A folded sheet covers the front axle of a glass lifter. This piece closes each end of it; one shape must fit both ends, so 400 are needed a year.

Seen from the side, x back from the axle and z up from the floor:
- The cover's inner face runs from (179, 443) to (55, 443), (-150, 335) and (-150, 242), with 3 mm inside bends. The piece is welded along it.
- It lies flat against an axle carrier and is held by M6 screws at (-112, 288) and (122, 288).
- A 25 mm ram rod passes through at (0, 268). The cover must lift off upward with the rod in place.
- Axle guides and their retaining rings, below, reach up to z 239.
- Hands hold the lower edge when lifting it off.

The rod decides the shape. A closed hole would trap the cover, so I cut a slot from the lower edge up to z 285, with a round top. At 34 mm wide it leaves 4.5 mm on each side of the rod, and the cover lifts straight off.

The rest is a flat laser-cut blank in 2 mm DC01. Its upper and front edges follow the cover's inner face, with the same 3 mm radii at the bends, so the weld gap stays even. The lower edge ends level with the cover at z 242, which clears the retaining rings by 3 mm.

Two 6.6 mm holes take the screws. The lower and rear edges stay free, so they are broken by 0.4 mm for hands; the welded edges are left square. The slot's edges are free too, and fingers on the lower edge can meet them: left square they could cut a hand, so they are also broken by 0.4 mm, on both faces. With no bends of its own, the piece fits either end when turned over.

CAD program (build123d, mm):

```python
"""Cover side, lying flat: x runs back from the axle, y is the height above the floor (the brief's z), and z is the thickness."""

from build123d import *

CLEAR = {3: 3.4, 5: 5.5, 6: 6.6, 8: 9, 10: 11, 12: 13.5, 16: 17.5, 20: 22}  # ISO 273 medium
EDGE_BREAK = 0.4  # chamfer on the long cut edges that a hand meets
BODY_X = 180
SKIN_T = 2
COVER_LINE = [(BODY_X - 1, 443), (55, 443), (-150, 335), (-150, 242)]  # inner face
COVER_SCREWS = [(-112, 288), (122, 288)]
SHIFT_Z = 268


def rel(point, datum):
    return (point[0] - datum[0], point[1] - datum[1], *point[2:])


def outline(*corners, datum=(0, 0)):
    """Adds a polygon to the open sketch; a third number rounds that corner."""
    corners = [rel(c, datum) for c in corners]
    Polygon(*[c[:2] for c in corners], align=None)
    for x, y, r in (c for c in corners if len(c) > 2):
        fillet(vertices().sort_by_distance((x, y, 0))[0], r)


def holes(d, *places, datum=(0, 0)):
    with Locations(*[rel(p, datum) for p in places]):
        Circle(d / 2, mode=Mode.SUBTRACT)


def rims():
    """The outline's edges on both faces of the open plate."""
    return ShapeList(edge for face in faces().filter_by(Plane.XY) for edge in face.outer_wire().edges())


COVER_BEND_R = 3

low = COVER_LINE[-1][1]
with BuildPart() as cheek:
    with BuildSketch():
        outline(COVER_LINE[0], *[(*c, COVER_BEND_R) for c in COVER_LINE[1:-1]], COVER_LINE[-1], (COVER_LINE[0][0], low))
        with Locations((0, low)):
            SlotCenterToCenter(2 * (SHIFT_Z - low), 34, rotation=90, mode=Mode.SUBTRACT)
        holes(CLEAR[6], *COVER_SCREWS)
    extrude(amount=SKIN_T)
    slot = rims().filter_by_position(Axis.X, -18, 18)  # its two sides and round top; no other edge has its middle here
    chamfer(rims().group_by(Axis.Y)[0] + slot + rims().group_by(Axis.X)[-1], EDGE_BREAK)  # the lower edge, the slot and the rear edge

result = cheek.part
```
